An 83 g palm-sized camera drone needs an upper shell that covers its electronics, carries a light guide and can be gripped to lift the drone (0.8 N); 100,000 are needed a year. Measured from the point midway between the four motors, at the height of the frame's rim, with y toward the tail, the rim is 37.6 mm wide and starts at y -32, drops 4.1 mm ahead of y -26.4 beside a nose arch 25.2 mm wide with its top 0.7 mm below the rim, and ends at a tail wall whose inner face is at y 37.3, and which rises up to 3.6 mm above the rim and wraps round the sides from y 32.6; the side walls' inner faces, 17.5 mm from the centre, have catch windows 4.2 mm wide at y ±6 with top edges 5.15 mm below the rim. The light guide's plate needs support 2.8 mm above the rim at x ±5.9, y -11 and 19.2, and sends up a 13.4 mm ring at y 13 and 1.6 mm wide bars, 10.3, 8.1, 6.1 and 5.1 mm long, at y 2.6, -2.8, -8.2 and -13.6, while propellers sweep 6 mm above the rim.

The shell must close the body, stay under the blades and come off for service, so it is a thin snap-on moulding. ABS suits a visible skin and bends enough for hooks.

The skin is 1 mm thick and crowned, 4.7 mm above the rim at its highest. A facet on each side falls away toward the edge.

Four hooks, 0.9 mm thick, reach into the catch windows. Each barb overlaps the wall by about 0.45 mm and sits 0.15 mm below the window's edge. Over the 5.3 mm from rim to catch, the strain when snapping is about 1.5 × 0.9 × 0.45/5.3² = 2.2%, which ABS bears for a moment. The barbs need a slide on each side of the mould. The hooks can be pressed in through the windows to free the shell.

A 13.7 mm hole and four slots leave 0.15 mm round the light guide. Four 2 mm pads give it flat seats under the curved roof, where it is cemented.

The model, in CadQuery:

```python
"""Canopy. The origin is midway between the four motors, 25.3 mm below the frame's rim; y runs toward the tail."""

import math
import cadquery as cq

WALL, THIN, DRAFT = 1.2, 0.9, 0.8
HALF_W, CREASE, SIDE_BOW = 18.3, 14.8, 0.5
NOSE, TAIL = (-32, -29.6, -26.8), (38.5, 36.4, 33.8)  # y on the centre line, at the crease and at the side
ROOF = [(0, NOSE[0], 30, 28.6, 4.4), (CREASE, NOSE[1], 29, 27.7, 4), (19, -26.2, 25.9, 25.4, 2.4)]
CREASE_R = 4
SEAM_Z, CHEEK_Z, CHEEK_Y, TRANSOM_Y, SEAM_GAP = 25.3, 21.2, -26.4, 32.6, 0.1
ARCH_W, ARCH_Z, ARCH_R = 25.2, 24.6, 4.2
CANOPY_WALL = 1
HOOK_Y = 6
HOOK_W = 3.6
HOOK_X = 17.3
HOOK_Z = 20
BARB = 0.5
RING_Y = 13
RING_OD = 13.7
BARS, BAR_W = [(2.6, 10.6), (-2.8, 8.4), (-8.2, 6.4), (-13.6, 5.4)], 1.9  # y, length
GUIDE_Z = 27.2
GUIDE_PADS = [(x, y) for x in (-5.9, 5.9) for y in (-11, 19.2)]
SLOPE = math.tan(math.radians(DRAFT))
WAIST_Y = (NOSE[2] + TAIL[2]) / 2


def block(x, y, z):
    """A box between the given pairs of coordinates."""
    (x0, x1), (y0, y1), (z0, z1) = x, y, z
    return cq.Workplane("XY").box(x1 - x0, y1 - y0, z1 - z0, centered=False).translate((x0, y0, z0))


def plan(inset):
    """The body seen from above: bowed nose, sides and tail, a facet at each corner."""
    return (
        cq.Workplane("XY")
        .moveTo(-CREASE, NOSE[1])
        .threePointArc((0, NOSE[0]), (CREASE, NOSE[1]))
        .lineTo(HALF_W, NOSE[2])
        .threePointArc((HALF_W + SIDE_BOW, WAIST_Y), (HALF_W, TAIL[2]))
        .lineTo(CREASE, TAIL[1])
        .threePointArc((0, TAIL[0]), (-CREASE, TAIL[1]))
        .lineTo(-HALF_W, TAIL[2])
        .threePointArc((-HALF_W - SIDE_BOW, WAIST_Y), (-HALF_W, NOSE[2]))
        .close()
        .offset2D(-inset, "intersection")
    )


def roof_profile(k, inset, side):
    """The canopy's outline from the side at one section: upright nose, round brow, arched roof."""
    x, front, top, ends, brow = ROOF[k]
    across, along, down = [(0, 1, 1), (0.4, 0.9, 1), (1.5, 0.1, 0.2)][k]  # how a wall of 1 mm moves this section
    front, top, ends, back, base = front + inset * along, top - inset * down, ends - inset * down, TAIL[0] + 2, 19 - inset
    lean = (ends - CHEEK_Z) * SLOPE * 1.5
    wire = (
        cq.Workplane("YZ", origin=(side * (x - inset * across), 0, 0))
        .moveTo(back, ends - 0.3)
        .lineTo(back, base)
        .lineTo(front - (CHEEK_Z - base) * SLOPE * 1.5, base)
        .lineTo(front + lean, ends)
        .threePointArc(((front + back) / 2, top), (back, ends - 0.3))
        .close()
        .val()
    )
    face = cq.Face.makeFromWires(wire)
    corner = max(face.Vertices(), key=lambda v: v.Z)
    return face.fillet2D(brow - inset, [corner]).outerWire()


def roof(inset):
    """The canopy's skin as a solid, or with an inset the room under it: a crowned middle and a facet on each side."""
    body = cq.Workplane(
        obj=cq.Solid.makeLoft([roof_profile(1, inset, -1), roof_profile(0, inset, 1), roof_profile(1, inset, 1)])
    )
    for side in (-1, 1):
        facet = cq.Solid.makeLoft([roof_profile(1, inset, side), roof_profile(2, inset, side)], True)
        body = body.union(cq.Workplane(obj=facet))
    if not inset:
        def on_crease(e):
            c = e.Center()
            return abs(abs(c.x) - CREASE) < 0.01 and c.z > 20 and c.y < TAIL[1]

        body = body.edges().filter(on_crease).fillet(CREASE_R)
    return body


def flanks():
    """What lies between the body's two bowed sides."""
    radius = ((TAIL[2] - WAIST_Y) ** 2 + SIDE_BOW ** 2) / (2 * SIDE_BOW)
    end = HALF_W + SIDE_BOW - radius + math.sqrt(radius ** 2 - 45 ** 2)
    return (
        cq.Workplane("XY")
        .moveTo(-end, WAIST_Y - 45)
        .lineTo(end, WAIST_Y - 45)
        .threePointArc((HALF_W + SIDE_BOW, WAIST_Y), (end, WAIST_Y + 45))
        .lineTo(-end, WAIST_Y + 45)
        .threePointArc((-HALF_W - SIDE_BOW, WAIST_Y), (-end, WAIST_Y - 45))
        .close()
        .extrude(35)
    )


def nose_arch(grow):
    """The frame's nose arch, larger all round by grow."""
    w, z = ARCH_W / 2 + grow, ARCH_Z + grow
    return (
        cq.Workplane("XZ", origin=(0, CHEEK_Y, 0))
        .polyline([(-w, 12), (w, 12), (w, z), (-w, z)])
        .close()
        .extrude(14)
        .edges("|Y")
        .fillet(ARCH_R + grow)
    )


def below_seam():
    """What the canopy leaves to the frame."""
    return (
        block((-30, 30), (CHEEK_Y - SEAM_GAP, 60), (0, SEAM_Z))
        .union(block((-30, 30), (-50, 0), (0, CHEEK_Z + SEAM_GAP)))
        .union(nose_arch(SEAM_GAP))
    )


def lamp_windows():
    """The openings for the light guide's ring and its four bars."""
    windows = cq.Workplane("XY", origin=(0, 0, GUIDE_Z + 0.5)).moveTo(0, RING_Y).circle(RING_OD / 2)
    for y, length in BARS:
        windows = windows.moveTo(0, y).slot2D(length, BAR_W)
    return windows.extrude(4)


def canopy_hook():
    tip, top = HOOK_Z - 1.4, SEAM_Z + 1.7
    grow = (top - tip) * SLOPE
    sides = (
        cq.Workplane("YZ")
        .polyline([(HOOK_Y - HOOK_W / 2, tip), (HOOK_Y + HOOK_W / 2, tip),
                   (HOOK_Y + HOOK_W / 2 + grow, top), (HOOK_Y - HOOK_W / 2 - grow, top)])
        .close()
        .extrude(20)
    )
    return (
        cq.Workplane("XZ")
        .polyline([(HOOK_X - THIN, tip), (HOOK_X, tip), (HOOK_X + 0.15 + BARB, HOOK_Z - 0.3), (HOOK_X + 0.15 + BARB, HOOK_Z), (HOOK_X, HOOK_Z),
                   (HOOK_X, SEAM_Z), (HOOK_X + 0.5, SEAM_Z), (HOOK_X + 0.5, SEAM_Z + 0.6), (HOOK_X - THIN - 0.1, top)])
        .close()
        .extrude(-10)
        .intersect(sides)
    )


def make_canopy():
    # the room that the frame's tail wall takes
    tail = block((-30, 30), (TRANSOM_Y - SEAM_GAP, 50), (0, 31)).cut(plan(WALL + SEAM_GAP + 0.02).extrude(32))
    hooks = canopy_hook().mirror("YZ", union=True).mirror("XZ", union=True)
    pads = cq.Workplane("XY", origin=(0, 0, GUIDE_Z + THIN)).pushPoints(GUIDE_PADS).circle(1).extrude(0.9)
    return (
        roof(0)
        .intersect(flanks())
        .cut(roof(CANOPY_WALL))
        .cut(below_seam())
        .cut(tail)
        .union(hooks)
        .union(pads)
        .cut(lamp_windows())
    )


result = make_canopy()
```
